A palletizer's arm rides on a column whose two rails run through four fixed guide blocks. This part holds the blocks. It stands on a foot plate whose top is 220 above the floor.

Heights are from the floor, x from the middle. Block centres are at x ±65, heights 980 and 1,142. Each block is 48 wide and 84 high, but bears only on its middle 58 mm, with four M6 threads on a 35 mm square, screwed from behind. All four must sit in one plane. The arm tips the column with up to 1,140 Nm, and can at the same time twist it about its upright axis with as much.

Two 8 mm ribs will be welded on behind, centred at x ±100, and on top of them a 4 mm cap, from height 1,168. A stop lug, 56 wide and 15 thick, will be welded on the front at x 0, with its underside at height 963.6; it stands out 38.6. Two M12 x 1 limit switches sit at x 0, heights 297 and 931.6. A cover comes down over the top: stay within 230 wide and below 1,185, as it sinks to 1,189 when the lift runs into its buffers.

Indoors, 150 a year.

At 162 mm between upper and lower blocks, 1,140 Nm becomes 7 kN each way, or 3.5 kN per block. The twist acts across the 130 mm between the rails and adds 4.4 kN, so the worst block takes 7.9 kN. It sits 35 mm from a rib, and bends the plate to 213 MPa at most, even if only the 58 mm behind the block carry it; S235 yields at 235. The plate spreads the load into the ribs, which give the bending stiffness, so it can stay flat and simple: 12 mm S235, laser-cut, 220 wide and 962 high. The width leaves 6 mm outside each rib for a weld.

Welding the ribs, cap and lug will warp it. So two strips on the front, 52 mm wide and running from height 940 to the top, are ground 0.4 mm deep afterwards in one plane. They are a little wider than the blocks, and the rest of the face stays as rolled. The lug stands between them, 11 mm from each, so they are ground one after the other in one setting.

Sixteen 6.6 mm holes take the block screws and leave some room to align the rails. The limit switches screw straight into the 12 mm thickness, which saves brackets. The top corners have a 10 mm radius.

CAD program (build123d, mm):

```python
"""Mast web, drawn lying on its front face, z = 0: x across, y the height above the floor."""

import math
from functools import cache
from build123d import *

CLEARANCE = {3: 3.4, 4: 4.5, 5: 5.5, 6: 6.6, 8: 9, 10: 11, 12: 13.5, 16: 17.5}
DECK_Z = 200
STROKE = 600
LIMIT_BEYOND = 10
SEAT_DEPTH = 0.4  # what is ground off the blocks' seats, and off the column's end plates, after welding
COLUMN_Z = 307
END_PLATE_T = 15
COLUMN_END_T = END_PLATE_T - SEAT_DEPTH
GUIDE_RAIL_X = 65
BLOCK_HOLES = 35
BLOCK_ZS = (980, 1142)
SEAT_W = 52
SEAT_FROM = 940
MAST_W = 220
MAST_T = 12
MAST_TOP = 1182
MAST_FOOT_T = 20
MAST_Z = DECK_Z + MAST_FOOT_T
LIMIT_ZS = (COLUMN_Z - LIMIT_BEYOND, COLUMN_Z + COLUMN_END_T + STROKE + LIMIT_BEYOND)


def outline(*corners):
    """A face in XY through corners (x, y), or (x, y, radius) where one is rounded."""
    face = Face(Wire.make_polygon([c[:2] for c in corners]))
    for x, y, radius in (c for c in corners if len(c) > 2):
        face = face.fillet_2d(radius, [min(face.vertices(), key=lambda v: math.hypot(v.X - x, v.Y - y))])
    return face if face.normal_at().Z > 0 else -face


def half_section(*corners):
    """The half section of a round piece: corners (diameter, z), with a third number for a chamfer, or below zero for a radius."""
    points, drawn = [Vector(c[0] / 2, c[1]) for c in corners], []
    for k, (corner, p) in enumerate(zip(corners, points)):
        size = corner[2] if len(corner) > 2 else 0
        if size > 0:
            drawn += [tuple(p + (q - p).normalized() * size)[:2] for q in (points[k - 1], points[(k + 1) % len(points)])]
        else:
            drawn.append((p.X, p.Y, -size) if size else (p.X, p.Y))
    return Plane.XZ * outline(*drawn)


def hole(*corners):
    """Cuts a hole of this half section at each place, downward from the face."""
    add(Solid.revolve(half_section((0, corners[0][1]), *corners, *([(0, corners[-1][1])] if corners[-1][0] else [])), 360, Axis.Z), mode=Mode.SUBTRACT)


def drilled(d, depth):
    hole((d, 1), (d, -depth))


def corners(width, height, z=0):
    return [Pos(x * width / 2, y * height / 2, z) for x in (-1, 1) for y in (-1, 1)]


def block_screws():
    """On the mast's web, in its flat: x across, y the height."""
    return [Pos(side * GUIDE_RAIL_X, z) * at for side in (-1, 1) for z in BLOCK_ZS for at in corners(BLOCK_HOLES, BLOCK_HOLES)]


def mast_web_flat():
    return outline((-MAST_W / 2, MAST_Z), (MAST_W / 2, MAST_Z), (MAST_W / 2, MAST_TOP, 10), (-MAST_W / 2, MAST_TOP, 10))


@cache
def make_mast_web():
    with BuildPart() as web:
        extrude(mast_web_flat(), MAST_T)
        with BuildSketch() as seats:
            with Locations((-GUIDE_RAIL_X, MAST_TOP), (GUIDE_RAIL_X, MAST_TOP)):
                Rectangle(SEAT_W, 2 * (MAST_TOP - SEAT_FROM))
        extrude(seats.sketch, SEAT_DEPTH, mode=Mode.SUBTRACT)
        with Locations((0, 0, MAST_T)), Locations(block_screws()):
            drilled(CLEARANCE[6], MAST_T)
        with Locations([(0, z, MAST_T) for z in LIMIT_ZS]):
            drilled(12, MAST_T)  # M12 x 1 for the limit switches
    return web.part


result = make_mast_web()
```
